Two shafts in a pool cleaner cross at right angles, and one drives the other at equal speed. The same gear is to serve on both. With two such pairs in each cleaner, 120,000 gears are needed a year.

Measured from the point where the axes cross:

- Each gear is carried by a ball bearing, 10 x 26 x 8 mm, whose near face is at 18.5 mm. The gear's own hub fills the bearing's bore.
- Both shafts are hexagons, 6 mm across the flats.
- One shaft runs on through the crossing. The other ends there, and needs 3.5 mm between its gear and the passing shaft for its end fixing.
- The housing leaves a radius of 16 mm round the axis of the shaft that runs on, and 15.7 mm round the other's.

The pair turns at 70 rpm under water with sand in it, and gets no grease. If the driven side jams, the gears must hold 1.37 N m.

Sand, water and no grease point to acetal, moulded complete with hub and socket.

Equal speeds and one shared gear give a 1:1 pair. Fourteen teeth of module 2 make a 28 mm pitch diameter and 30.5 mm over the teeth, which clears the housing by over 0.4 mm at the tightest. The 7 mm face ends 9.1 mm from the crossing, which leaves 5.6 mm to the passing shaft.

At a stall the force at mid-face is 1.37 / 0.0115 = 119 N. The root stress is 119 / (7 x 1.65 x 0.32) = 32 MPa, about half of what acetal bears. Backlash of 0.32 mm lets grit through.

Behind the teeth, a 12 mm hub steps down to a 9.85 mm journal that fills the bearing. The hexagon socket runs the full length, and narrow ribs on three flats keep the fit where draft widens it. A ring cored out behind the teeth keeps the section even.

CAD program (FreeCAD, mm):

```python
"""Bevel gear. One sits on the shaft that ends at the crossing; another, on the shaft that runs on, drives it.

The apex, where the axes cross, is the origin; Z runs toward the gear's bearing. A jam of the driven side puts 119 N and 32 MPa on a tooth, half of what acetal bears."""

import math
import FreeCAD as App
import Part
from FreeCAD import Vector

THIN = 2.2  # wall of the drive's housings
LEAST_DRAFT = 0.6  # tall ribs, bores and seams
SLIP = 0.15  # hubs slide onto their shafts and into their bearings, whose acetal rings would bind on a tight seat
IMPELLER_X = 90
BEVEL = (2, 14, 7)
BACKLASH = 0.16  # in modules, for a pair: sand must pass
HEX = 6
RIB_W = 0.6
BEARING_BORE = 10
BEARING_W = 8
JOURNAL_R = (BEARING_BORE - SLIP) / 2
INNER_BEARING_X = 63.5


def slope(degrees):
    return math.tan(math.radians(degrees))


def polar(r, degrees):
    return r * math.cos(math.radians(degrees)), r * math.sin(math.radians(degrees))


def hexagon(z, flats):
    corner = flats / 2 / math.cos(math.radians(30))
    return Part.makePolygon([Vector(*polar(corner, 60 * k), z) for k in (0, 1, 2, 3, 4, 5, 0)])


def turned(profile):
    """Revolves (r, z) points about the Z axis."""
    points = [Vector(r, 0, z) for r, z in profile]
    face = Part.Face(Part.makePolygon(points + points[:1]))
    return face.revolve(Vector(0, 0, 0), Vector(0, 0, 1), 360)


BEVEL_SEAT = IMPELLER_X - INNER_BEARING_X - BEARING_W  # from a bevel's apex to its bearing
BEVEL_BACK = BEVEL_SEAT - THIN


def flank(module, teeth):
    """One flank of a 20 degree involute tooth as (radius, degrees off its middle): root, foot, middle, tip."""
    pitch = module * teeth / 2
    base = pitch * math.cos(math.radians(20))
    root, tip = pitch - module * 1.25, pitch + module
    thickness = module * (math.pi / 2 - BACKLASH / 2)

    def off(r):
        roll = [math.acos(min(base / radius, 1)) for radius in (pitch, r)]
        return math.degrees(thickness / (2 * pitch) + math.tan(roll[0]) - roll[0] - math.tan(roll[1]) + roll[1])

    foot = max(base, root + 0.25 * module)
    return [(root, off(foot) * (1 + foot / root) / 2), *((r, off(r)) for r in (foot, (foot + tip) / 2, tip))]


def toothed(z, teeth, points):
    """A wheel's outline from one flank; a tooth points along X."""
    edges = []
    for k in range(teeth):
        rising, falling = ([Vector(*polar(r, 360 * k / teeth + way * a), z) for r, a in points] for way in (-1, 1))
        following = Vector(*polar(points[0][0], 360 * (k + 1) / teeth - points[0][1]), z)
        edges += [
            Part.LineSegment(rising[0], rising[1]).toShape(),
            Part.Arc(rising[1], rising[2], rising[3]).toShape(),
            Part.LineSegment(rising[3], falling[3]).toShape(),
            Part.Arc(falling[3], falling[2], falling[1]).toShape(),
            Part.LineSegment(falling[1], falling[0]).toShape(),
            Part.LineSegment(falling[0], following).toShape(),
        ]
    return Part.Wire(edges)


def bevel_toe(gear):
    """From a mitre gear's apex to its small end."""
    module, teeth, face = gear
    return round(module * teeth / 2 - face / math.sqrt(2), 1)


def bevel_teeth(gear, back, hub):
    """A mitre gear's toothed cone, with its apex at the origin and its back at z = back, where it is cored out round its hub."""
    module, teeth, _ = gear
    pitch, half, toe = module * teeth / 2, math.sqrt(0.5), bevel_toe(gear)
    rays = [(r * half / (2 * pitch - r * half), a / half) for r, a in flank(module, teeth / half)]
    outlines = [toothed(z, teeth, [(z * spread, a) for spread, a in rays]) for z in (toe, back)]
    wheel = Part.makeLoft(outlines, True, True)
    rim, root, floor = pitch + 0.9 * module * half, rays[0][0], back - 3.5
    blank = turned([(0, 0), (rim - 0.3, 0), (rim, back), (0, back)])
    core = turned([(hub, back), (root * back - 2.5, back), (root * floor - 2.5, floor), (hub + 0.1, floor)])
    return wheel.common(blank).cut(core)


def hex_bore(mouth, end):
    """A hexagon socket with draft toward its mouth; a straight rib on every other flat keeps the fit."""
    flats, length = HEX + SLIP, mouth - end
    pin = Part.makeLoft([hexagon(end, flats), hexagon(mouth, flats + 2 * length * slope(LEAST_DRAFT))], True, True)
    rib = Part.makeBox(1, RIB_W, min(length - 0.5, 20), Vector(flats / 2, -RIB_W / 2, end))
    for angle in (90, 210, 330):
        pin = pin.cut(rib.rotated(Vector(0, 0, 0), Vector(0, 0, 1), angle))
    return pin


def journal(z):
    """The end of a hub's profile: a bearing's seat, from its shoulder at z."""
    return [(JOURNAL_R, z), (JOURNAL_R, z + BEARING_W - 0.4), (JOURNAL_R - 0.4, z + BEARING_W), (0, z + BEARING_W)]


part = bevel_teeth(BEVEL, BEVEL_BACK, 6)
hub = turned([(0, BEVEL_BACK), (6, BEVEL_BACK), (5.9, BEVEL_SEAT), *journal(BEVEL_SEAT)])
part = part.fuse(hub).removeSplitter()
part = part.cut(hex_bore(BEVEL_SEAT + BEARING_W, bevel_toe(BEVEL)))

result = part
Part.show(result)
```
